- Closes the back of the torsion box in a drone's wing, between the root and the boom that carries the lift rotors.
- Datum: the root's face and leading edge. The web stands square to the chord, 268 mm aft.
- Inner end: a root rib whose outer face is 3 mm from the datum. Outer end: the boom, a 28 mm tube with its axis 307 mm out and, at the web, 6.5 mm above the chord.
- Two more ribs butt on its front face, at 139 and 264 mm.
- Above and below: thin polycarbonate skins, about 11 mm apart at the root and 13 mm at the boom.
- Torque: 15 N m at most, round a box of 8,700 mm² at the root and 7,000 mm² at the boom.
- The skins are bonded to the boom. They warm by 40 K in the sun and grow lengthwise; the joint must let them.
- 400 a year.

The shear is small even at the boom: 15,000 N mm / (2 x 7,000 mm²) = 1.1 N/mm, or 0.4 MPa in a 3 mm web. Plywood carries that easily, weighs little and glues well, and laser cutting follows the taper at no extra cost.

The harder demand is the sun. About its middle, each half of the 291 mm web sees the skin slide by some 145 x 57e-6 x 40 = 0.33 mm. A hard glue line would peel. So most of each edge stands 1 mm off the skin, for a bead of elastic glue. Two 3 mm nibs, 40 mm from the ends, set that gap during bonding. A 96 mm land in the middle, where little moves, comes right up to the skin.

The outer end is coped to the boom's radius plus 0.12 mm, so it goes up to the tube without fitting by hand; only its lowest 2 mm stand further off, by up to 1.2 mm. It isn't glued to the tube: the skins are, so in the sun this end draws away from it by the same 0.33 mm. The shear reaches the web through the skins and the ribs.

The model, in FreeCAD:

```python
"""Wing inner web. x runs outward from the drone's middle, with the root's face at 121; y = 0 is the web's own middle plane, 268 mm behind the leading edge; z runs up from the chord."""

import FreeCAD as App
import Part
from FreeCAD import Vector
from math import asin, hypot, sqrt, tanh

WING_WALL = 0.4
BOND = 0.12  # glue line
BEAD, NIB, LAND = 1, 3, 16  # an elastic glue line; the length of the nibs that set it, and a sixth of the land between them, where little moves
SEAM = 0.08  # each half shell ends this far from its parting plane
PLY = 3
HALF_SPAN = 1250
ROOT_X = 121
WING_Y, WING_Z = 397, 283
INCIDENCE = 1.6
WING_THINNING = 0.18  # the section is this much thinner at the tip
WING_EDGE = [(ROOT_X, 0), (330, 21), (520, 43), (710, 70), (860, 98), (1005, 136), (1135, 185), (1196, 220), (1230, 259), (HALF_SPAN, 320)]
WING_TRAIL = (306, 338)
WING_SECTION = [(0, 0, 0), (0.005, 0.016, 0.011), (0.02, 0.034, 0.019), (0.05, 0.056, 0.025), (0.1, 0.080, 0.029), (0.2, 0.105, 0.030), (0.3, 0.114, 0.029),
                (0.4, 0.113, 0.027), (0.5, 0.104, 0.024), (0.6, 0.089, 0.020), (0.7, 0.069, 0.015), (0.8, 0.046, 0.010), (0.9, 0.023, 0.005), (1, 0, 0)]
BOOM_X, BOOM_Z = 428, 282
BOOM_D = 28
WEB_Y = 268
WING_RIBS = dict(root=ROOT_X + PLY / 2)


def curve(xs, ys):
    """The natural cubic spline through the points, as a function."""
    h = [b - a for a, b in zip(xs, xs[1:])]
    rate = [(b - a) / d for a, b, d in zip(ys, ys[1:], h)]
    lean, load = [0], [0]
    for i in range(1, len(h)):
        pivot = 2 * (h[i - 1] + h[i]) - h[i - 1] * lean[-1]
        load.append((6 * (rate[i] - rate[i - 1]) - h[i - 1] * load[-1]) / pivot)
        lean.append(h[i] / pivot)
    bend = [0]
    for a, b in zip(lean[::-1], load[::-1]):
        bend = [b - a * bend[0], *bend]

    def at(x):
        i = min(max(sum(start <= x for start in xs) - 1, 0), len(h) - 1)
        t = x - xs[i]
        return ys[i] + t * (rate[i] - h[i] * (2 * bend[i] + bend[i + 1]) / 6) + t * t * bend[i] / 2 + t ** 3 * (bend[i + 1] - bend[i]) / (6 * h[i])
    return at


def steps(start, end, count):
    return [start + (end - start) * k / count for k in range(count + 1)]


def sweep(x):
    return asin(min((x - ROOT_X) / (HALF_SPAN - ROOT_X), 1) * 0.999)


edge = curve([sweep(x) for x, _ in WING_EDGE], [y for _, y in WING_EDGE])
heights = {side: curve([sqrt(r[0]) for r in WING_SECTION], [r[i] for r in WING_SECTION]) for side, i in ((1, 1), (-1, 2))}


def le(x):
    return edge(sweep(x))


def te(x):
    return WING_TRAIL[0] + (WING_TRAIL[1] - WING_TRAIL[0]) * (x - ROOT_X) / (HALF_SPAN - ROOT_X)


def point(x, u, side):
    """The point at share u of the chord on the inside of a skin; side 1 is the upper skin and -1 the lower."""
    share = (x - ROOT_X) / (HALF_SPAN - ROOT_X)
    slope = le(x) - le(x - 1)
    slant = hypot(1, slope) - slope * share
    front, back = le(x) + 0.8 * WING_WALL * slant, te(x) - WING_WALL  # the sheet thins round the nose
    thin = 0.15 + 0.85 * tanh((sweep(HALF_SPAN) - sweep(x)) * sqrt((HALF_SPAN - ROOT_X) / 12))  # the tip rounds off
    thin *= 1 - WING_THINNING * share
    nose = tanh(sqrt(u) / 0.12)
    skin = 0.4 * nose - 0.3
    return Vector(x, front + u * (back - front), side * (SEAM + (te(x) - le(x)) * thin * heights[side](sqrt(u)) + skin))


def inside(x, y, side):
    front, back = (point(x, u, side).y for u in (0, 1))
    return point(x, min(max((y - front) / (back - front), 0), 1), side).z


def on_nibs(full, reduced, nibs, land):
    """The reduced strip, with nibs at those places and a land over that span that reach the full one."""
    spans = [(place - NIB / 2, place + NIB / 2) for place in nibs] + [land]
    blocks = [Part.makeBox(end - start, 2 * PLY, 100, Vector(start, -PLY, -50)) for start, end in spans]
    return reduced.fuse([full.common(block) for block in blocks]).removeSplitter()


def spar(first, last):
    """A strip that closes the skins between two stations; it stands off them on nibs."""
    stations = steps(first, last, 4)
    nib, land = (min(size, (last - first) / 6) for size in (40, 3 * LAND))

    def strip(gap):
        low, high = ([Vector(x, -PLY / 2, side * (min(abs(inside(x, WEB_Y + v, side)) for v in (-PLY / 2, PLY / 2)) - gap)) for x in stations] for side in (-1, 1))
        outline = Part.makePolygon([*low, *high[::-1], low[0]])
        return Part.Face(outline).extrude(Vector(0, PLY, 0))
    return on_nibs(strip(BOND), strip(BEAD), (stations[0] + nib, stations[-1] - nib), (stations[2] - land, stations[2] + land))


first = WING_RIBS["root"] + PLY / 2 + BOND
last = BOOM_X - BOOM_D / 2 + BEAD

wing_place = App.Placement(Vector(0, WING_Y, WING_Z), App.Rotation(Vector(1, 0, 0), -INCIDENCE))
boom = wing_place.inverse().multVec(Vector(BOOM_X, WING_Y + WEB_Y, BOOM_Z))
tube = Part.makeCylinder(BOOM_D / 2 + BOND, 2 * PLY, Vector(boom.x, -PLY, boom.z), Vector(0, 1, 0))
web = spar(first, last).cut(tube)

result = web
Part.show(result)
```
